One screw is needed to drive the sliding nut of a tabletop lift. Measure from its thrust face, which bears on the flange of a plastic bush, 8 mm bore and 7.5 mm long. On the flange's side, a dry PLA nut 12 mm long works with its middle between 117 and 156 mm away, and may overrun to 158; 14 mm are free round the axis. On the other side, past the bush, come a 0.5 mm shim and 0.3 mm of end play, then a coupling that grips the last 7 mm and must be held on axially. The servo turns at 52 rpm and stalls at 0.4 N m. The 39 mm stroke may take 8 s. The nut can push toward the bush with 137 N, and must not turn the screw when power is off.

The time limit asks for a lead of at least 5.6 mm; holding without power asks for a small lead angle. I take 8 mm, single start, on 12 mm over the crests and 9 mm at the root. The stroke then takes 5.6 s unloaded. The lead angle is 13.6°, against a friction angle of about 21° for dry PLA on sloped flanks.

The thread ends 166 mm from the thrust face, so the whole nut stays on it even at its overrun of 158 mm. The last 6 mm before the shoulder are plain.

A 7.7 mm journal runs in the bush. The tail has two flats, 6 mm across, for the torque, and a 2.3 mm pilot in its end for a screw that holds the coupling. Taken as only a 6 mm round with that hole, it sees 9.6 MPa at stall.

It is PLA, printed upright on its tip with a wide brim. The thread comes out round and without support marks, and the thrust presses the layers together.

The part in CadQuery (millimetres):

```python
"""Lead screw. The tip lies on z = 0, the tail points to +z."""

import cadquery as cq

PLAY = 0.3  # between faces that pass each other
LEAD_IN = 0.4  # chamfer of holes, pin ends and bed edges
SCREW_D, ROOT_D, PITCH = 12, 9, 8  # a lead of 13.6 degrees, which locks itself in dry PLA
GROOVE_TOP, GROOVE_ROOT = 3.4, 1
GROOVE_START = 6  # from the tip to the groove's middle, on the +x side
TIP_X = 6  # the tip's place along the lift; a travelling nut needs its thread to run on past it by the whole stroke
RUN_OUT = 5  # least length from the end of the groove's middle line to the thrust shoulder; whole turns make it 8
JOURNAL_D = 7.7  # runs in the 8 mm bush
TAIL_FLATS, TAIL_FLAT_L = 6, 7  # two flats take the coupling's torque
WALL_X = -161  # place along the lift, as TIP_X, of the face behind the bush's flange
END_PLAY = 0.3  # of the screw, between its shoulder and the coupling
SMALL_PILOT = 2.3
PILOT_DEPTH = 9
BUSH_BORE = 8
BUSH_L = 7.5
BUSH_T = 1
SHIM_T = 0.5
SHOULDER_X = WALL_X + BUSH_T
THREAD_L = TIP_X - SHOULDER_X
WALL_T = BUSH_L - BUSH_T
COUPLING_X = WALL_X - WALL_T - SHIM_T - END_PLAY
SCREW_L = TIP_X - COUPLING_X + TAIL_FLAT_L


def groove_half_width(r):
    return (GROOVE_ROOT + (GROOVE_TOP - GROOVE_ROOT) * (2 * r - ROOT_D) / (SCREW_D - ROOT_D)) / 2


def thread_turn(inner, outer):
    """One turn of a trapezoid, given as (radius, half width) at its inner and outer side."""
    (r0, w0), (r1, w1) = inner, outer
    path = cq.Wire.makeHelix(PITCH, PITCH, SCREW_D / 2)
    return (
        cq.Workplane("XZ")
        .polyline([(r0, -w0), (r1, -w1), (r1, w1), (r0, w0)])
        .close()
        .sweep(cq.Workplane(obj=path), isFrenet=True)
    )


over = SCREW_D / 2 + PLAY
turn = thread_turn((ROOT_D / 2, GROOVE_ROOT / 2), (over, groove_half_width(over)))
turns = int((THREAD_L - RUN_OUT - GROOVE_START) // PITCH)
screw = (
    cq.Workplane("XY")
    .circle(SCREW_D / 2)
    .extrude(THREAD_L)
    .faces("<Z")
    .edges()
    .chamfer(2 * LEAD_IN)
    .rotate((0, 0, 0), (0, 0, 1), 90)
)
for k in range(-1, turns):
    screw = screw.cut(turn.translate((0, 0, GROOVE_START + k * PITCH)))

journal = cq.Workplane("XY", origin=(0, 0, THREAD_L)).circle(JOURNAL_D / 2).extrude(SCREW_L - THREAD_L)
screw = screw.union(journal).faces(">Z").edges().chamfer(LEAD_IN)

flat, foot, cut = TAIL_FLATS / 2, SCREW_L - TAIL_FLAT_L, (BUSH_BORE - TAIL_FLATS) / 2
flats = (  # flats, with a sloped run-out
    cq.Workplane("XZ")
    .polyline([(flat + cut, foot - cut), (flat + cut, SCREW_L), (flat, SCREW_L), (flat, foot)])
    .close()
    .extrude(JOURNAL_D, both=True)
)
screw = screw.cut(flats).cut(flats.mirror("YZ"))

result = screw.faces(">Z").workplane(origin=(0, 0, SCREW_L)).hole(SMALL_PILOT, PILOT_DEPTH)
```
